On the front of a waist belt, a small block with a sheave turns a cord down to the thigh. Your part holds that block and lets it swing; 400 a year, the same part left and right.

Seat: webbing curved at a radius of 101.5 about an upright axis. Origin at the seat's middle, x along the incoming cord, z outward.
- Swing axis: parallel to x, at z = 17.
- Block: x = -17.5 to 20. Its sheave end reaches 24 from the axis and dips toward the belt when the leg is back.
- At the incoming end the block turns on a sheath ferrule, 7.5 across, x = -27 to -13. At the other end it turns on a steel pin 5 x 14, x = 14.5 to 28.5, which must never work loose.
- Four M3 sleeve nuts, 4 across, come through the belt at 12 degrees to each side and 18 up and down.

In a stumble the cord pulls the block away with 420 N at x = 11. Sweat and rain reach it.

The cord's 420 N at x = 11 falls mostly on the pin: 420 x 26.25 / 32.5 = 339 N. Its lug is 13.5 long, to hold a screw behind the pin; the ferrule's is 9. Both widen to 24 at the foot. A sideways pull there gives 339 x 17 / 1,296 = 4.4 MPa, which is low for PA12.

Printing suits the curved seat and crossing bores, and needs no tool. The base is 62 x 56 and 3 thick. It has a notch 22 x 16 in both its upper and lower edges, because the block swings into the lower one and the part is turned over for the other side.

The lugs leave 0.5 at each end of the block. The ferrule's bore is 7.7 and the pin's 5.2.

Glue alone could let the pin creep out. Its bore runs right through, so glue can be applied from behind, and a tapping screw then crosses the bore 1.3 behind the pin. A small boss on the lug seats the screw's head.

The part in build123d (millimetres):

```python
"""Belt anchor."""

import functools
from build123d import *

RIGHT, LEFT = 1, -1
SIDES = (RIGHT, LEFT)
WAIST_HALF = 172
WAIST_FRONT = 122
FRONT_R = 100
BUCKLE_Z = 960
WEBBING_T = 1.5
BELT_ANCHOR_TURN, BELT_ANCHOR_SIZE, ANCHOR_NOTCH = 32, (62, 56), (22, 16)
BELT_ANCHOR_SCREWS = [(turn, z) for turn in (-12, 12) for z in (-18, 18)]  # degrees round the belt, height
ANCHOR_T = 3
SLEEVE_NUT_HOLE = 4.2
SWIVEL_OFF = 17
SWIVEL_ENDS = (-17.5, 20)
SWIVEL_BORE_L = 4.5
LUG_L, LUG_R, LUG_FOOT, PIVOT_PIN, PIVOT_SEAT = (9, 13.5), 7, 12, (5, 14), 8
PIN_SCREW_BEHIND, PIN_SCREW_BOSS = 1.3, (5, 0.5)  # a screw crosses the bore behind the pivot pin; its boss: across, and proud of the lug
FERRULE_D = 7.5
FERRULE_L = 14
FRONT_CORNER = (WAIST_HALF - FRONT_R, WAIST_FRONT - FRONT_R)
OUTWARD = Rot(0, 0, 180) * Rot(90, 0, 0)  # z out of the cloth's front, y up


def on_belt(side, turn=0, z=0):
    """A place on the outside of the belt, from the middle of its anchor, z out of it."""
    return Pos(side * FRONT_CORNER[0], FRONT_CORNER[1], BUCKLE_Z + z) * Rot(0, 0, -side * BELT_ANCHOR_TURN - turn) * Pos(0, FRONT_R, 0) * OUTWARD


ANCHOR = {s: on_belt(s) * Pos(0, 0, WEBBING_T) * Rot(0, 0, 90 - 90 * s) for s in SIDES}  # x runs with the tendon
ANCHOR_SOCKET = Pos(SWIVEL_ENDS[0] + SWIVEL_BORE_L, 0, SWIVEL_OFF) * Rot(0, -90, 0)


def rod(d, z0, z1, at=Location()):
    return Solid.make_cylinder(d / 2, z1 - z0, Plane(at * Pos(0, 0, z0)))


def anchor_holes(place, z0=-12, z1=8):
    """The right anchor's screw holes, for a piece that lies at that place."""
    return [rod(SLEEVE_NUT_HOLE, z0, z1, place.inverse() * on_belt(RIGHT, *spot)) for spot in BELT_ANCHOR_SCREWS]


LUGS = [(SWIVEL_ENDS[0] - 0.5, -LUG_L[0]), (SWIVEL_ENDS[1] + 0.5, LUG_L[1])]  # the inner face of each, and its length
PIVOT_PIN_AT = Pos(LUGS[1][0] + PIVOT_SEAT, 0, SWIVEL_OFF) * Rot(0, -90, 0)
PIN_SCREW_AT = Pos(PIVOT_PIN_AT.position) * Pos(PIN_SCREW_BEHIND, 0, LUG_R + PIN_SCREW_BOSS[1])


@functools.cache
def make_belt_anchor():
    """Two lugs on a base: one holds the sheath's ferrule and one a pin, and the sheave's block swings on both. A screw shuts the pin in"""
    (width, height), r = BELT_ANCHOR_SIZE, FRONT_R + WEBBING_T
    round_belt = lambda grow: rod(2 * (r + grow), -60, 60, Pos(0, 0, -r) * Rot(-90, 0, 0))
    with BuildPart() as part:
        with BuildSketch(Plane.XY.offset(-10)):
            RectangleRounded(width, height, 8)
            with Locations((0, height / 2), (0, -height / 2)):
                RectangleRounded(ANCHOR_NOTCH[0], 2 * ANCHOR_NOTCH[1], 5, mode=Mode.SUBTRACT)  # the block swings into it when the leg is back
        extrude(amount=20)
        add(round_belt(ANCHOR_T), mode=Mode.INTERSECT)
        for x, length in LUGS:
            with BuildSketch(Plane.YZ.offset(x)):
                with Locations((0, SWIVEL_OFF)):
                    Circle(LUG_R)
                Polygon((LUG_FOOT, -6), (LUG_FOOT, 0), (LUG_R - 0.3, SWIVEL_OFF + 2), (0.3 - LUG_R, SWIVEL_OFF + 2), (-LUG_FOOT, 0), (-LUG_FOOT, -6), align=None)
            extrude(amount=length)
        add(rod(PIN_SCREW_BOSS[0], -LUG_R, 0, PIN_SCREW_AT))
        add(rod(TAPPING_PILOT, -LUG_R, 0, PIN_SCREW_AT), mode=Mode.SUBTRACT)
        add([round_belt(0), rod(FERRULE_D + 0.2, 0, FERRULE_L + 1, ANCHOR_SOCKET), rod(PIVOT_PIN[0] + 0.2, PIVOT_SEAT - LUG_L[1], PIVOT_PIN[1], PIVOT_PIN_AT), *anchor_holes(ANCHOR[RIGHT], 0, 6)], mode=Mode.SUBTRACT)
    return part.part


TAPPING_PILOT = 1.7

result = make_belt_anchor()
```
